Insulates a half-ring core and carries its winding. Two enclose each core half and meet at its mid-plane. Datum: ring centre, poles at y 0, mid-plane z 0, mm.

- Core: R40-46, 16 wide. Its last 4 mm at each pole stay bare.
- Winding: 0.2 wire, four bays of 125 turns round the half ring, evenly spread, in one uncut wire that crosses from bay to bay at the bore.
- Solder pin: Ø1 x 6 with a knurled shank, from z 1.5, at (49, 7). It is on the same side of the ring for both formers of a pair.
- Housing: trough R36-51.5, floor at z 11.5. Two studs, 2 apart and 1.2 high, stand at y 43, either side of x 0.
- A leaf spring presses at (0, 49) with 47 N. It is loaded as the coil slides in along z, and pushes the upper core half out by 1.5 while the ring is open.

Soldering heat, damp air, V-0. Quantity: 80,000 a year.

Glass-filled PBT stays stable in damp air, takes brief soldering heat and comes in a V-0 grade. At 80,000 a year one moulded shape for all four positions pays, so there is a pin post at each end and only one is used.

The piece is an open channel with walls of about 1 mm. Its bed is 0.3 mm wider than the core at the floor and 0.6 mm at the mouth, which gives draft and room for adhesive.

Flanges 1.4 mm thick start at y 4 and hold the end turns. Two baffles stand 0.6 mm above the channel, enough for two layers of wire, and notches at the bore let the wire cross. Corners under the wire are rounded.

A 2 mm saddle at the middle fits between the studs and takes the spring at R49. Its outer corner has a 1.5 mm chamfer, which lifts the leaf as the coil goes in. The pin holes are 0.99 mm, a light press.

The model, in FreeCAD:

```python
"""Former. A channel; two enclose a core half."""

import FreeCAD as App
import Part
from FreeCAD import Vector
import math

R_RING = 55
THICK = 28
WALL = 2.5
DRAFT = 1
PLAY = 0.2
FACE = THICK / 2
FLOOR = FACE - WALL
CORE_IN, CORE_OUT, CORE_W = 40, 46, 16
CORE_MID = (CORE_IN + CORE_OUT) / 2
BOND = 0.05
FORMER_T = 1.3
COIL_T = 0.6
BED_W = CORE_OUT - CORE_IN + 0.6  # at the mouth, and 0.3 over the core at the floor; epoxy fills the gap
FLANGE_IN, FLANGE_OUT, FLANGE_Y, FLANGE_T, SADDLE_W = 37.8, 49, 4, 1.4, 2
BAFFLE_ANGLE = 48.5
BAFFLE_ARC = 2
POST, POST_W, POST_H = (49, 7), 3, 4.5
TERMINAL_D = 1
TERMINAL_Z = 1.5
FLOAT = 1.5  # the upper core stands out this far while the ring is open

Z_AXIS = Vector(0, 0, 1)


def ring(r_in, r_out, height):
    """A ring on the XY plane, its walls drafted."""
    inset = height * math.tan(math.radians(DRAFT))
    outside = Part.makeCone(r_out, r_out - inset, height)
    return outside.cut(Part.makeCone(r_in, r_in + inset, height))


def block(width, depth, height, x=0):
    """A block with drafted sides, centred on x and reaching back from FLANGE_Y."""
    inset = height * math.tan(math.radians(DRAFT))
    x_min, x_max = x - width / 2, x + width / 2
    y_min, y_max = FLANGE_Y, FLANGE_Y + depth
    # a wedge narrows along y, so it is drawn lying down and then stood up
    wedge = Part.makeWedge(x_min, 0, -y_max, -y_max + inset, x_min + inset,
                           x_max, height, -y_min, -y_min - inset, x_max - inset)
    return wedge.rotated(Vector(0, 0, 0), Vector(1, 0, 0), 90)


def top_edges(shape, height):
    return [e for e in shape.Edges if e.CenterOfMass.z > height - 0.01]


def sleeve(reach, arc):
    """A layer round the former, reaching so far from the core. It is solid until the core bed is cut."""
    r_in, r_out, top = CORE_IN - reach, CORE_OUT + reach, CORE_W / 2 + reach
    profile = Part.makePolygon([Vector(r_in, 0, 0), Vector(r_out, 0, 0), Vector(r_out, 0, top),
                                Vector(r_in, 0, top), Vector(r_in, 0, 0)])
    layer = Part.Face(profile).revolve(Vector(0, 0, 0), Z_AXIS, arc)
    arcs = [e for e in top_edges(layer, top) if isinstance(e.Curve, Part.Circle)]
    return layer.makeFillet(reach, arcs).rotated(Vector(0, 0, 0), Z_AXIS, -arc / 2)


def core_bed():
    """The hollow of a former, with the notches in its fins through which the wire crosses from bay to bay."""
    bed = ring(CORE_MID - BED_W / 2, CORE_MID + BED_W / 2, CORE_W / 2 + BOND)
    return bed.fuse(Part.makeCylinder(CORE_IN - FORMER_T, 1))


former_h = CORE_W / 2 + FORMER_T
former = ring(CORE_IN - FORMER_T, CORE_OUT + FORMER_T, former_h)
former = former.makeFillet(FORMER_T, top_edges(former, former_h))
former = former.common(block(2 * R_RING, R_RING, former_h))

# baffles between the bays
baffles = [sleeve(COIL_T + FORMER_T, BAFFLE_ARC).rotated(Vector(0, 0, 0), Z_AXIS, angle)
           for angle in (BAFFLE_ANGLE, 180 - BAFFLE_ANGLE)]
former = former.multiFuse(baffles).removeSplitter()

# end flanges, and the saddle that takes the spring's force
flange_h = FLOOR - PLAY
flanges = ring(FLANGE_IN, FLANGE_OUT, flange_h)
outer = [e for e in top_edges(flanges, flange_h) if e.Curve.Radius > CORE_OUT]
flanges = flanges.makeChamfer(FLOAT, outer)  # a ramp that loads the leaf as the coil goes in
flanges = flanges.common(block(2 * R_RING, FLANGE_T, flange_h).fuse(block(SADDLE_W, R_RING, flange_h)))
former = former.fuse(flanges).removeSplitter()

# terminal posts
posts = [(-POST[0], POST[1]), POST]
former = former.multiFuse([block(POST_W, POST[1] + POST_W / 2 - FLANGE_Y, POST_H, x) for x, _ in posts])
former = former.removeSplitter()
for x, y in posts:
    # the pin's knurl bites; more would crack the post
    former = former.cut(Part.makeCylinder((TERMINAL_D - 0.01) / 2, POST_H - TERMINAL_Z, Vector(x, y, TERMINAL_Z)))

former = former.cut(core_bed()).removeSplitter()

result = former
Part.show(result)
```
